- Front end of a fanless AC servo motor. It joins the motor to the machine and carries the front bearing and shaft seal. Distances run back from the mounting face.
- Machine seat: 54 mm square, sharp-edged bore for a 40 j6 × 2.5 mm pilot, four 4.5 mm holes on a 63 mm circle at 45°.
- Motor housing: meets the flange at 8.5 mm; 47 mm bore; corner grooves start 17.5 mm from both centrelines.
- Four M3 tie screws at ±24.2 mm across and ±14.4 mm up end at 2.5 mm. Each pulls 1.5 kN.
- Bearing 12 × 28 × 8 mm, from 8.5 mm: 231 N radial. Its outer ring floats 0.5 mm under a 2 mm high wave spring, without creeping round.
- Seal 12 × 22 × 5 mm, from 0.5 mm.
- The potted stator starts at 23.5 mm. The rotor gap is 0.35 mm.
- Peak torque 4 Nm; oil mist, washing water; 10,000 a year.

Four round fits must share one axis, above all bearing seat and spigot, because the rotor has only 0.35 mm of air round it. I die-cast the flange in A380 and turn the bearing seat and housing spigot in one chucking. Pilot and seal seat are then turned from that spigot.

- **Cored ring:** solid metal from bearing to spigot would be 9.5 mm thick and prone to pores. A pocket leaves a boss wall of about 3 mm and a spigot wall of about 2.4 mm.
- **Plate:** 7 mm at the ears, 8.5 mm between them. The tie screws grip 6 mm of thread, and the holes run 1.6 mm past their tips. A 7 mm plate would be pierced; here 0.9 mm stays closed.
- **Pilot:** an undercut at its root lets the face seat on a sharp-edged bore.
- **Bearing bore:** one groove takes an O-ring that resists creep, the other a retaining ring 0.5 mm behind the bearing.
- **Seal shoulder:** 1 mm of metal between the seal and the wave spring's room stops the seal.

The model, in build123d:

```python
"""Flange."""

from math import cos, radians, sin
from build123d import *

FLANGE_T = 7
FRONT_SEAM = 8.5
SEAL_AT = 0.5
FRONT_BEARING_AT = 8.5
SIDE, CORNER_R, FLAT, GROOVE_R, EDGE_BREAK = 54, 4, 17.5, 5, 0.4
PILOT_D, PILOT_H, RECESS_D, MOUNT_CIRCLE, MOUNT_D = 40, 2.5, 34.5, 63, 4.5
PILOT_RELIEF = [(PILOT_D / 2, -0.8), (PILOT_D / 2 - 0.25, -0.4), (PILOT_D / 2 - 0.25, 0)]  # an undercut, so that the face seats on a sharp-edged bore
FRONT_BORE = 47
SPIGOT_H = 4
CORD_DEPTH = 0.8
CORD_WIDTH = 1.4
TIE_X = 24.2
TIE_Y = 14.4
TIE_THREAD = 6.8
FRONT_BEARING, REAR_BEARING = (12, 28, 8), (10, 22, 6)  # 6001 and 6900
SEAL, SEAL_STOP = (12, 22, 5), 19  # DIN 3760
WAVE_H, FRONT_BOSS_D, FRONT_BOSS_END, SEAT_PLAY = 2, 34, 20, 0.02
CREEP_AT = FRONT_BEARING_AT + FRONT_BEARING[2] / 2  # an O-ring keeps the floating ring from creeping round
CREEP_GROOVE = (FRONT_BEARING[1] / 2 + CORD_DEPTH, CREEP_AT - CORD_WIDTH / 2, CREEP_AT + CORD_WIDTH / 2)
RETAINER_AT, RETAINER_D, RETAINER_T = FRONT_BEARING_AT + FRONT_BEARING[2] + 0.5, 29.4, 1.2  # DIN 472 groove, with room to float


def polar(r, angle):
    return r * cos(radians(angle)), r * sin(radians(angle))


def corners(x, y):
    return [(x, y), (-x, y), (-x, -y), (x, -y)]


TIES = corners(TIE_X, TIE_Y)
MOUNTS = [polar(MOUNT_CIRCLE / 2, 45 + 90 * k) for k in range(4)]
SEAL_BORE = [(SEAL[1] / 2 + 0.3, SEAL_AT), (SEAL[1] / 2, SEAL_AT + 0.8), (SEAL[1] / 2, SEAL_AT + SEAL[2]), (SEAL_STOP / 2, SEAL_AT + SEAL[2])]
FLANGE_FRONT = [(RECESS_D / 2 - 0.3, SEAL_AT), (RECESS_D / 2, -PILOT_H), (PILOT_D / 2 - 0.4, -PILOT_H), (PILOT_D / 2, 0.4 - PILOT_H), *PILOT_RELIEF]
FRONT_SEAT, REAR_SEAT = [(d + SEAT_PLAY) / 2 for _, d, _ in (FRONT_BEARING, REAR_BEARING)]
FLANGE_BORE = [(FRONT_SEAT + 0.5, FRONT_BOSS_END), (FRONT_SEAT, FRONT_BOSS_END - 1), (FRONT_SEAT, FRONT_BEARING_AT - WAVE_H), (SEAL_STOP / 2, FRONT_BEARING_AT - WAVE_H)]
FLANGE_SPIGOT = [(FRONT_BORE / 2 - 0.5, FRONT_SEAM + SPIGOT_H), (FRONT_BORE / 2 - 0.01, FRONT_SEAM + SPIGOT_H - 1), (FRONT_BORE / 2 - 0.01, FRONT_SEAM)]


def spun(outline):
    """An outline of (radius, z) turned about z."""
    with BuildPart() as part:
        with BuildSketch(Plane.XZ):
            Polygon(*outline, align=None)
        revolve(axis=Axis.Z)
    return part.part


def filled(outline):
    """The same, closed along the axis."""
    return spun([(0, outline[0][1]), *outline, (0, outline[-1][1])])


def ring(bore, d, z0, z1):
    return spun([(bore / 2, z0), (d / 2, z0), (d / 2, z1), (bore / 2, z1)])


def holes(places, d, z0, z1):
    return Part([Pos(*p) * ring(0, d, z0, z1).solid() for p in places])


def tapped(places, d, pitch, z, depth, point=0.3):
    """Blind threads from z, with the drilled end beyond; a negative depth goes toward -z."""
    way, core = depth / abs(depth), d - pitch
    end = z + depth + way * 1.6 * pitch
    hole = spun([(0, z), (d / 2, z), (d / 2, z + depth), (core / 2, z + depth), (core / 2, end), (0, end + way * point * core)])
    return Part([Pos(*p) * hole.solid() for p in places])


def drafted(sketch, z, amount, taper):
    with BuildPart() as part:
        with BuildSketch(Plane.XY.offset(z)):
            add(sketch)
        extrude(amount=amount, taper=taper)
    return part.part


def corner_grooves():
    """One in each corner, in line with the mounting screws."""
    with BuildSketch() as grooves, Locations(*corners(FLAT + 10, FLAT + 10)):
        RectangleRounded(20, 20, GROOVE_R)
    return grooves.sketch


def behind_ears():
    return drafted(corner_grooves(), FLANGE_T, SPIGOT_H, -2)


def flange_plate(stock=0):
    """It runs on behind its four ears in the housing's section, for the threads of the tie screws."""
    with BuildPart() as part:
        with BuildSketch(Plane.XY.offset(FRONT_SEAM + stock)):
            RectangleRounded(SIDE, SIDE, CORNER_R)
        extrude(amount=-FRONT_SEAM - 2 * stock, taper=1)
        chamfer(part.edges().group_by(Axis.Z)[0], EDGE_BREAK + stock)
        add(behind_ears(), mode=Mode.SUBTRACT)
    return part.part


def flange_pocket():
    """The cored ring between bearing boss and spigot."""
    boss = FRONT_BOSS_D / 2
    return spun([(boss - 0.4, FRONT_BOSS_END + 1), (boss + 0.1, 4.6), (boss + 0.7, 4), (20.2, 4), (20.8, 4.6), (21.5, FRONT_BOSS_END + 1)])


with BuildPart() as part:
    add(flange_plate())
    add(filled([*FLANGE_FRONT[1:], *FLANGE_SPIGOT[::-1], (FRONT_BOSS_D / 2 + 2, FRONT_SEAM + SPIGOT_H), (FRONT_BOSS_D / 2 + 2, FRONT_BOSS_END)]))
    add(filled([*FLANGE_BORE, *SEAL_BORE[::-1], *FLANGE_FRONT[:2]]), mode=Mode.SUBTRACT)
    add(flange_pocket(), mode=Mode.SUBTRACT)
    add([ring(0, RETAINER_D, RETAINER_AT, RETAINER_AT + RETAINER_T + 0.1), ring(0, 2 * CREEP_GROOVE[0], *CREEP_GROOVE[1:])], mode=Mode.SUBTRACT)
    add(holes(MOUNTS, MOUNT_D, 0, FLANGE_T), mode=Mode.SUBTRACT)
    add(tapped(TIES, 3, 0.5, FRONT_SEAM, -TIE_THREAD, point=0), mode=Mode.SUBTRACT)

result = part.part
```
